A ground-following radar has to look straight down from one of a drone's rear legs. Design what carries it; 100 a year.

The leg is a 20 mm tube that leans 19° inward going up. It has two M4 cross bolts, 82 and 120 mm up the leg from the skid's axis, whose ends are free on the leg's inner side. The skid and its fitting lie at the leg's foot and must stay out of the radar's view.

The radar is 80 mm long, parallel to the skid, 50 mm wide and 44 mm high. It weighs 110 g. Its top has four M4 threads at ±30 mm lengthwise and ±13 mm across. It must hang level. The ground splashes mud and spray on it, and landings reach 3 g.

The radar weighs little, 3.2 N at 3 g, so the task is angle and view. One bent sheet gives both. I use 2 mm 5052-H32, which bends round a 3 mm inside radius without cracking as 6061-T6 might. It is laser-cut, bent and anodised black.

The foot lies on the leg's inner side and uses the two bolts already there. It is 28 mm wide at the bottom and widens to the radar's 80 mm at the bend, 134 mm up the leg. The bend is 71°, which is 90° less the leg's 19°, so the shelf comes out level.

The shelf is 62 mm long, with the radar's middle 36 mm from the bend. Its near side is then more than 60 mm inboard of the skid's axis. The leg leans away below the shelf, which leaves the radar's body free.

CAD program (FreeCAD, mm):

```python
"""Radar plate. Its foot lies on the inside of a leg, with y up the leg."""

import FreeCAD as App
import Part
from FreeCAD import Vector

M4_CLEAR = 4.5
SPLAY = 19
SIDE_T = 2
BRACE_PLATE = (68, 134, 88, (82, 120))
RADAR_FOOT_W, RADAR_BEND_S, RADAR_BEND_R, RADAR_SHELF_L, RADAR_X = 28, 134, 3, 62, 36  # the shelf is level and looks past the skid
RADAR_L = 80
RADAR_BOLTS = [(x, y) for x in (-30, 30) for y in (-13, 13)]
X = Vector(1, 0, 0)


def outline(points):
    points = [Vector(*p) for p in points]
    return Part.Face(Part.makePolygon(points + points[:1]))


def plate(shape, thickness, holes):
    """A flat piece; holes are (x, y, diameter)."""
    piece = shape.extrude(Vector(0, 0, thickness))
    for x, y, d in holes:
        piece = piece.cut(Part.makeCylinder(d / 2, thickness + 2, Vector(x, y, -1)))
    return piece


RADAR_BEND = 90 - SPLAY
RADAR_SHELF = App.Placement(
    Vector(0, RADAR_BEND_S, SIDE_T + RADAR_BEND_R), App.Rotation(X, RADAR_BEND)
) * App.Placement(Vector(0, 0, -SIDE_T - RADAR_BEND_R), App.Rotation())  # y runs inward from the bend, z down


def radar_foot():
    low, half = BRACE_PLATE[0], RADAR_L / 2
    corners = [(RADAR_FOOT_W / 2, low), (RADAR_FOOT_W / 2, low + 30), (half, RADAR_BEND_S - 8), (half, RADAR_BEND_S)]
    return plate(outline(corners + [(-x, s) for x, s in corners[::-1]]), SIDE_T, [(0, s, M4_CLEAR) for s in BRACE_PLATE[3]])


def radar_bend():
    half = RADAR_L / 2
    section = outline([(x, RADAR_BEND_S, z) for x, z in ((-half, 0), (half, 0), (half, SIDE_T), (-half, SIDE_T))])
    return section.revolve(Vector(0, RADAR_BEND_S, SIDE_T + RADAR_BEND_R), X, RADAR_BEND)


def radar_shelf():
    half = RADAR_L / 2
    corners = [(half, 0), (half, RADAR_SHELF_L - 4), (half - 4, RADAR_SHELF_L)]
    return plate(outline(corners + [(-x, y) for x, y in corners[::-1]]), SIDE_T, [(x, RADAR_X + y, M4_CLEAR) for x, y in RADAR_BOLTS])


shelf = radar_shelf().transformed(RADAR_SHELF.toMatrix())
bracket = radar_foot().multiFuse([radar_bend(), shelf]).removeSplitter()

result = bracket
Part.show(result)
```
